Design the socket that holds the top of a drone's landing leg under a level aluminium plate, to which it is joined for good. The leg must unbolt for replacement.

The leg is a 30 mm tube that leans 19° from the vertical. Take the point where its axis meets the plate's underside as zero and measure down the axis. The tube ends at 7 mm. An M5 bolt crosses it at 36 mm, lying level.

In a hard, drifting landing the foot, 572 mm below the plate and 110 mm to the side, is pushed up with 463 N and sideways with 154 N. Count on no help from the rest of the gear. It lives in mud and rain. Four to an aircraft, 240 a year.

The foot's forces add up to 463 N x 0.11 m + 154 N x 0.572 m = 139 N m at the plate. A length of 6061 tube carries that and welds straight to the plate.

I choose 35 mm outside with 2.3 mm wall. The 30.4 mm bore lets a painted leg slide in. The section is 1,814 mm³, so the weld sees 77 MPa. Welding leaves 6061-T6 with roughly half of its 240 MPa, so that still holds. At the bolt hole it is 93 MPa at most, with the leg inside not counted.

The top is sawn at 19°, so the whole rim meets the plate and can be welded all round. On its axis the sleeve is 50 mm long, which gives the leg 43 mm of engagement. One 5.5 mm hole crosses it at 36 mm, square to the plane of the lean. It is painted after welding.

CAD program (FreeCAD, mm):

```python
"""Leg sleeve."""

import math
import FreeCAD as App
import Part
from FreeCAD import Vector

LEG_SPLAY = (0.2, 0.28)  # the leg's run for each mm of drop
SLEEVE_D = 35
SLEEVE_WALL = 2.3
SLEEVE_L = 50
SLEEVE_BOLT = 36
CLEAR = {3: 3.4, 4: 4.5, 5: 5.5, 6: 6.6, 8: 9}
Y = Vector(0, 1, 0)
Z = Vector(0, 0, 1)

LEG_LEAN = math.degrees(math.atan(math.hypot(*LEG_SPLAY)))


def holes(d, spots, along, depth):
    """Round holes from each spot along a direction."""
    return [Part.makeCylinder(d / 2, depth, spot, along) for spot in spots]


def make_leg_sleeve():
    base = Vector(0, 0, -SLEEVE_L)
    height = SLEEVE_L + 20
    sleeve = Part.makeCylinder(SLEEVE_D / 2, height, base, Z)
    sleeve = sleeve.cut(Part.makeCylinder(SLEEVE_D / 2 - SLEEVE_WALL, height, base, Z))

    # the top is cut off at the leg's lean
    size = 4 * SLEEVE_D
    above = Part.makeBox(size, size, size, Vector(-size / 2, -size / 2, 0))
    sleeve = sleeve.cut(above.rotated(Vector(0, 0, 0), Y, LEG_LEAN))

    return sleeve.cut(holes(CLEAR[5], [Vector(0, -SLEEVE_D, -SLEEVE_BOLT)], Y, 2 * SLEEVE_D))


result = make_leg_sleeve()
Part.show(result)
```
